- Where it goes: across the top of a welded box arm. The arm's top plate is sunk 15 mm below the upper edges of its two side plates, so those edges stand free, 265 mm apart.
- What it does: keeps the free edges from being knocked inward when a fixture on a crane hits the arm, say with 2 kN.
- A fillet weld may run in the corner between top plate and side plates, with legs of up to 5 mm.
- Removable covers lie on the top plate on both sides of it, 230 mm apart. They and their screws must stay reachable.
- Nothing may stand above the side plates.
- Painted with the arm; spatter lands on it. 120 a year.

A short strut between the two edges is all this needs. I make it a strip 265 mm long and 15 mm high, so it fills the trough from side to side and ends flush with the side plates.

It is 10 mm thick. A 2 kN knock, passed straight along it, is at most 2000 / (10 x 10) = 20 MPa, at the ends, where the cut corners leave 10 mm of the height. Since it is also welded along its foot to the top plate, it can't buckle. In the middle of the 230 mm gap it leaves 110 mm to each cover, plenty for a hand and a key.

The two lower corners are cut off by 5 mm. Without that, the strip would ride on the weld in the trough's corners and stand proud.

It is laser-cut from S235 plate, which welds to the arm without any care. At this size it can be tumbled, which takes the burrs off every edge at once, so no edge needs a chamfer by hand.

The model, in build123d:

```python
"""Drive arm rib. y is up, and the arm's top plate lies at y = -7.5; x runs across the arm, z along it."""

import math
from typing import NamedTuple
from build123d import *

MILLED_FIT = 0.15  # play of a spigot, off its diameter, where bore or spigot is circled with an end mill
WALL = 10  # plate of pedestal, beam and arms


def polar(r, angle, centre=(0, 0)):
    return (centre[0] + r * math.cos(math.radians(angle)), centre[1] + r * math.sin(math.radians(angle)))


def bolt_circle(d, count, start=0, centre=(0, 0)):
    return [polar(d / 2, start + k * 360 / count, centre) for k in range(count)]


def row(count, pitch):
    return [(k - (count - 1) / 2) * pitch for k in range(count)]


def grid(xs, ys, centre=(0, 0)):
    return [(centre[0] + x, centre[1] + y) for x in xs for y in ys]


class Arm(NamedTuple):
    out: int  # the way from its inner face to its outer face, along y
    inner: float
    width: float
    depth: float
    tip: float
    corner: float
    root: float  # middle of its root flange
    flange: float
    bolt_pitch: float
    window: tuple  # in flange and diaphragm
    seat: tuple  # bore, spigot and collar of its seat ring
    seat_bolts: list
    tip_holes: list

    def y(self, across):
        return self.out * (self.inner + across)

    @property
    def middle(self):
        return self.y(self.width / 2)

    @property
    def hatch_x(self):
        return self.tip - self.corner - 8 - HATCH[0] / 2

    @property
    def bolts(self):
        return grid(row(5, self.bolt_pitch), row(2, ROOT_BOLT_ROWS))

    @property
    def dowels(self):
        return grid(row(2, 3 * self.bolt_pitch), [ROOT_BOLT_ROWS / 2])


REDUCER_PILOT = 220
ROOT_BOLT_ROWS = 366
DRIVE_ARM = Arm(-1, 1155, 285, 330, 1030, 50, -1310, 320, 68, (200, 250), (REDUCER_PILOT + MILLED_FIT, 278, 290), bolt_circle(250, 16, 11.25), [(-76, -110), (70, 110)])
ARM_SUNK = 15
HATCH = (320, 270)
arm = DRIVE_ARM

with BuildPart() as rib:
    with BuildSketch() as flat:
        Rectangle(arm.width - 2 * WALL, ARM_SUNK)
        chamfer(flat.vertices().group_by(Axis.Y)[0], ARM_SUNK / 3)
    extrude(amount=WALL)

result = rib.part
```
